Behind a robot's elbow lies a wiring space that fitters must be able to open, and that has to stay dry when coolant splashes. The opening's milled face is 144 mm wide with well-rounded corners, and runs from 40 to 238 mm above the elbow axis. From that axis and the middle plane, M4 threads lie at (0, 46), (0, 232), (±65, 92) and (±65, 186). A 1.5 mm foam gasket on the face is to be held at 1 mm. A motor inside ends 4 mm short of the face. The closure also carries a bulkhead union M14 × 1 for a 6 mm air hose, 26 mm left of the middle and 196 mm up; it reaches 16 mm inward from the surface it sits on and needs room for the hose to bend. 1,000 a year.

The union sets the depth. With the part 26 mm deep, the union's inner end stays 10 mm outside the casting's face, and the hose can bend into the housing above the motor. A flat plate would push the union into the wiring.

I mould a shallow tray in ABS with 2.5 mm walls. The outline follows the face, the first 18 mm lean in by 1 mm for draft, and a bevel leads to a flat crown. The union clamps on that crown through a Ø14.5 hole, which lies in the direction of pull.

Six screws sit in notches open to the nearest edge: one at top and bottom, two on each side. Ten millimetre screws are enough, and the two-plate tool needs no slides. A foot under each screw stands on the metal and keeps the rim 1 mm off, so the foam can't be crushed.

The model, in FreeCAD:

```python
"""Elbow cover."""

import math

import FreeCAD as App
import Part
from FreeCAD import Vector

DRAFT = 1.5  # degrees, on lofted walls
TAPER = 0.02  # draft of straight walls, 1 in 50
CLEAR = 4.5  # M4, ISO 273, medium
COVER_GASKET = (1.5, 1)
ELBOW_HEAD = (40, 238, 72, 4.2)  # low, high, half, n
COVER_WALL = 2.5
COVER_SEAT = 3
COVER_FOOT = 6.8


def stack(outline, levels):
    """A solid through one outline at several (height, inset): drafted walls and chamfers."""
    wires = [outline(inset).translated(Vector(0, 0, z)) for z, inset in levels]
    return Part.makeLoft(wires, True, True)


def oblong(w, h, r, x=0, y=0):
    """Outline of a rectangle with round corners, as a function of its inset."""
    def outline(inset=0.0):
        x0, x1 = x - w / 2 + inset, x + w / 2 - inset
        y0, y1 = y - h / 2 + inset, y + h / 2 - inset
        q = max(r - inset, 0.2)
        axis = Vector(0, 0, 1)
        return Part.Wire([
            Part.makeLine(Vector(x0 + q, y0, 0), Vector(x1 - q, y0, 0)),
            Part.makeCircle(q, Vector(x1 - q, y0 + q, 0), axis, 270, 360),
            Part.makeLine(Vector(x1, y0 + q, 0), Vector(x1, y1 - q, 0)),
            Part.makeCircle(q, Vector(x1 - q, y1 - q, 0), axis, 0, 90),
            Part.makeLine(Vector(x1 - q, y1, 0), Vector(x0 + q, y1, 0)),
            Part.makeCircle(q, Vector(x0 + q, y1 - q, 0), axis, 90, 180),
            Part.makeLine(Vector(x0, y1 - q, 0), Vector(x0, y0 + q, 0)),
            Part.makeCircle(q, Vector(x0 + q, y0 + q, 0), axis, 180, 270),
        ])
    return outline


def spline(points, start, end):
    """A cubic spline through points at parameters 0, 1, 2..., with its derivatives at both ends."""
    last = len(points) - 1
    poles = [points[0], points[0] + start * (1 / 3), *points[1:-1], points[-1] - end * (1 / 3), points[-1]]
    # each point is a weighted mean of three poles; the sweeps converge quickly
    for _ in range(60):
        for i in range(1, last):
            before = 1 / 4 if i == 1 else 1 / 6
            after = 1 / 4 if i == last - 1 else 1 / 6
            rest = points[i] - poles[i] * before - poles[i + 2] * after
            poles[i + 1] = rest * (1 / (1 - before - after))
    curve = Part.BSplineCurve()
    knots = [float(k) for k in range(last + 1)]
    curve.buildFromPolesMultsKnots(poles, [4] + [1] * (last - 1) + [4], knots, False, 3)
    return curve.toShape()


def section(x, y0, y1, half, n, slope=0.0):
    """The outline across X at x: y0 to y1 long in the parting plane, half to each side of it. n: 2 an ellipse, 6 nearly square. Both sides lean in by slope, the draft."""
    y, long, edges = (y0 + y1) / 2, (y1 - y0) / 2, []
    for high in (half, -half):
        lean = slope * half
        turns = [k * math.pi / 400 for k in range(401)]
        rise = [abs(math.sin(t)) ** (2 / n) if 0 < k < 400 else 0 for k, t in enumerate(turns)]
        fine = [Vector(x, y + (long - lean * r) * math.copysign(abs(math.cos(t)) ** (2 / n), math.cos(t)), high * r) for t, r in zip(turns, rise)]
        run = [0.0]
        for a, b in zip(fine, fine[1:]):
            run.append(run[-1] + (b - a).Length)
        points = [fine[0]]
        for k in range(1, 12):
            s = run[-1] * k / 12
            i = max(j for j, length in enumerate(run) if length <= s)
            points.append(fine[i] + (fine[i + 1] - fine[i]) * ((s - run[i]) / (run[i + 1] - run[i])))
        points.append(fine[-1])
        ways = [Vector(0, -lean, way * high).normalize() * (run[-1] / 12) for way in (1, -1)]
        edges.append(spline(points, *ways))
    return Part.Wire(edges)


def head_outline(inset=0.0):
    """The elbow's rear face: across, and upward from the elbow axis."""
    low, high, half, n = ELBOW_HEAD
    wire = section(0, low + inset, high - inset, half - inset, n, math.tan(math.radians(DRAFT)))
    return wire.rotated(Vector(0, 0, 0), Vector(0, 1, 0), 90)


LEVELS = [(0, 0.5), (18, 1.5), (26, 9)]  # (height, inset)
# x, y, and the angle at which the screw's notch opens
SCREWS = [(0, 232, 90), (0, 46, -90), *[(s * 65, z, 90 - s * 90) for s in (1, -1) for z in (92, 186)]]
AIR_OUTLET, AIR_HOLE = (-26, 196), 14.5  # in the elbow cover


def at_screws(shape):
    """A copy of the shape at each screw, turned toward the rim."""
    return [shape.rotated(Vector(0, 0, 0), Vector(0, 0, 1), angle).translated(Vector(x, y, 0)) for x, y, angle in SCREWS]


def notches(grow, floor):
    """The recess for each screw head, open toward the rim."""
    top, half = LEVELS[-1][0] + 1, 4.2 + grow
    slot = stack(oblong(30, 2 * half, half - 0.2, 15 - half), [(floor, 0), (top, -TAPER * (top - floor))])
    return at_screws(slot)


def cover_skin():
    return stack(head_outline, LEVELS).cut(notches(0, COVER_SEAT)).removeSplitter()


def cover_room():
    (_, rim), *shoulder, (top, crown) = LEVELS
    levels = [(-1, rim + COVER_WALL - 0.1), *[(z - 0.5 * COVER_WALL, inset + COVER_WALL) for z, inset in shoulder], (top - COVER_WALL, crown + 0.5 * COVER_WALL)]
    return stack(head_outline, levels).cut(notches(COVER_WALL, -2)).removeSplitter()


def feet():
    """Under each screw a foot stands on the casting, and sets the gasket's squeeze."""
    half = COVER_FOOT / 2
    foot = stack(oblong(30, 2 * half, half - 0.2, 15 - half), [(-1, 0), (COVER_SEAT, 0)])
    return at_screws(foot)


def gasket_room():
    return stack(head_outline, [(0, -1), (COVER_GASKET[1], -1)]).cut(feet()).removeSplitter()


def cover_holes():
    holes = [Part.makeCylinder(CLEAR / 2, COVER_SEAT + 2, Vector(x, y, -1)) for x, y, _ in SCREWS]
    top = LEVELS[-1][0]
    depth = COVER_WALL + 1
    holes.append(Part.makeCylinder(AIR_HOLE / 2, depth + 1, Vector(*AIR_OUTLET, top - depth)))
    return holes


shell = cover_skin()
shell = shell.cut(cover_room()).removeSplitter()
shell = shell.cut(gasket_room()).removeSplitter()
shell = shell.cut(cover_holes()).removeSplitter()

result = shell
Part.show(result)
```
